Each robot has four overhung pins in sealed bearing units, and every pin needs a piece that keeps the bearing's inner ring on it. That makes 2,000 a year.

Datum: the inner ring's back face.
- Inner ring: bore 30 mm, 48 mm across at the back.
- The pin's end lies 0.5 mm inside that face and has an M10 thread, 24 deep. The pin is ground to n6, a press fit, and sits 47.5 mm deep in the ring.
- Behind the ring the housing goes on for 14 mm, the last 12 with a 42 mm bore. The piece goes in through it. At one of the four places a cover stands 2 mm beyond.
- The M10 screw is of class 12.9. Its head is 16 across and 10 high.

The pin rocks with the ring, and the housing doesn't, so the two must not touch. The screw also draws the pin fully home. Plant fitters undo it when they change a bearing.

What's wanted is a washer that reaches the ring but still passes a 42 mm bore. At 39 mm it clears the bore by 1.5 mm all round and bears on the ring over a width of 4 mm.

It is 5 mm thick. With the 10 mm screw head that makes 15 mm, against 14 mm behind the ring, so the head stands out by 1 mm, and the cover keeps 1 mm.

The pin ends 0.5 mm short, so the washer bears on the ring first and pulls the two together. That pull sets its thickness and its steel. With 0.015 to 0.04 mm of interference and a friction of 0.12, the pin takes about 15 to 40 kN to draw home. The washer is 14 mm wide from hole to rim, and the screw head's edge lies 7 mm inside the ring's bore. At 4 mm in C45, which yields at about 340 N/mm², it would dish at 2π × 340 × 4²/4 × 14 / 7 = 17 kN. Until the pin is home the gap is more than half a millimetre, so such a washer could dish onto the pin's end. Then the screw would pull no further, and the pin would stay short.

So I make it 5 mm thick, in 42CrMo4 quenched and tempered to a yield point of at least 750 N/mm². By the same sum it carries 2π × 750 × 5²/4 × 14 / 7 = 59 kN, more than the 50 kN or so of a fully tightened screw.

I turn it from bar that comes quenched and tempered, with an 11 mm hole and 0.5 mm chamfers, and blacken it. Both sides are alike, so it can't go in wrong.

The part in FreeCAD (millimetres):

```python
"""Pin washer."""

import FreeCAD as App
import Part
from FreeCAD import Vector

CLEAR = {3: 3.4, 4: 4.5, 5: 5.5, 6: 6.6, 8: 9, 10: 11, 12: 13.5, 16: 17.5, 20: 22}


def make_pin_washer():
    diameter, thickness, chamfer = 39, 5, 0.5
    disc = Part.makeCylinder(diameter / 2, thickness)
    rims = [e for e in disc.Edges if isinstance(e.Curve, Part.Circle)]
    disc = disc.makeChamfer(chamfer, rims)
    # the hole is left as drilled
    hole = Part.makeCylinder(CLEAR[10] / 2, thickness + 2, Vector(0, 0, -1))
    return disc.cut(hole)


# 42CrMo4, quenched and tempered to 750 N/mm2, so that it doesn't dish while the screw draws the pin home
result = make_pin_washer()
Part.show(result)
```
